Stationary core of a drone's direct-drive motor. Heights are from the rotor arm's axis.

- Below: a mount with its top face at z = 10, a 34 mm pilot hole and four 4.5 mm holes on a 46 mm circle.
- Bearings: two, 12 x 28 x 8 mm, at z = 7 to 15 and 39.5 to 47.5. The lower one takes the thrust. The upper one must slide on a wave spring, 23 x 27.5 mm and 1.5 mm high when fitted, directly below it.
- Wound stator: 36 mm bore, 16 mm high, from z = 18. Its winding starts at 66 mm diameter and reaches down to z = 14.
- The turning bell passes at z = 48.5.
- Load: 211 N of thrust upward, 9 N m of torque on the stator.
- Moist air with pesticide flows through.
- 800 a year.

Both bearing seats and the stator's seat must share one axis, so this is a single turned piece of 6061-T6.

The lower bearing is pressed into a 27.98 mm seat from below. Thrust pushes its outer ring up against a 2 mm shoulder, so the press fit doesn't carry the 211 N. The upper seat is 28.02 mm, which lets that bearing slide; the spring rests on the ledge at z = 38. Between them the bore is 24 mm.

The column is 35.96 mm outside, with about 4 mm of wall round the upper bearing. It ends at z = 47.5, 1 mm under the bell. The stator sits on a 40 mm step and is bonded: 9 N m over a 36 x 16 mm joint is only 0.28 MPa.

A 56 mm flange, 6 mm thick, stays inside the winding and has four M4 threads. A short spigot below it centres the motor in the pilot hole. The part is anodised.

The model, in CadQuery:

```python
"""Motor base."""

import cadquery as cq

DRUM_TOP = 10
BASE_PCD = 46
BEARING_D = 28
BEARING_W = 8
LOWER_BEARING_Z = 7
UPPER_BEARING_Z = 39.5
PILOT_D, BASE_D, BASE_TOP, COLUMN_D = 34, 56, 16, 36
STATOR_Z = 18
COLUMN_TOP, BEARING_SEAT, SLIDING_SEAT = UPPER_BEARING_Z + BEARING_W, BEARING_D - 0.02, BEARING_D + 0.02  # N7 and G7
WAVE_GAP = 1.5
WAVE_Z = UPPER_BEARING_Z - WAVE_GAP
BASE = [(BEARING_SEAT / 2, LOWER_BEARING_Z, 0.4), (PILOT_D / 2 - 0.02, LOWER_BEARING_Z, 0.4), (PILOT_D / 2 - 0.02, DRUM_TOP), (BASE_D / 2, DRUM_TOP, 0.5), (BASE_D / 2, BASE_TOP, 0.5),
        (20, BASE_TOP), (20, STATOR_Z), (COLUMN_D / 2 - 0.02, STATOR_Z), (COLUMN_D / 2 - 0.02, COLUMN_TOP, 0.8), (SLIDING_SEAT / 2, COLUMN_TOP, 0.4), (SLIDING_SEAT / 2, WAVE_Z),
        (12, WAVE_Z), (12, LOWER_BEARING_Z + BEARING_W), (BEARING_SEAT / 2, LOWER_BEARING_Z + BEARING_W)]


def corners(outline):
    """A turned outline with its chamfers drawn out."""
    points = []
    for before, p, after in zip(outline[-1:] + outline, outline, outline[1:] + outline[:1]):
        here = cq.Vector(*p[:2])
        points += [(here + (cq.Vector(*q[:2]) - here).normalized() * p[2]).toTuple()[:2] for q in (before, after)] if len(p) > 2 else [p]
    return points


base = cq.Workplane("XZ").polyline(corners(BASE)).close().revolve(360, (0, 0, 0), (0, 1, 0))
screw_holes = (
    cq.Workplane("XY", origin=(0, 0, DRUM_TOP))
    .polarArray(BASE_PCD / 2, 45, 360, 4)
    .circle(2)
    .extrude(BASE_TOP - DRUM_TOP)
)

result = base.cut(screw_holes)
```
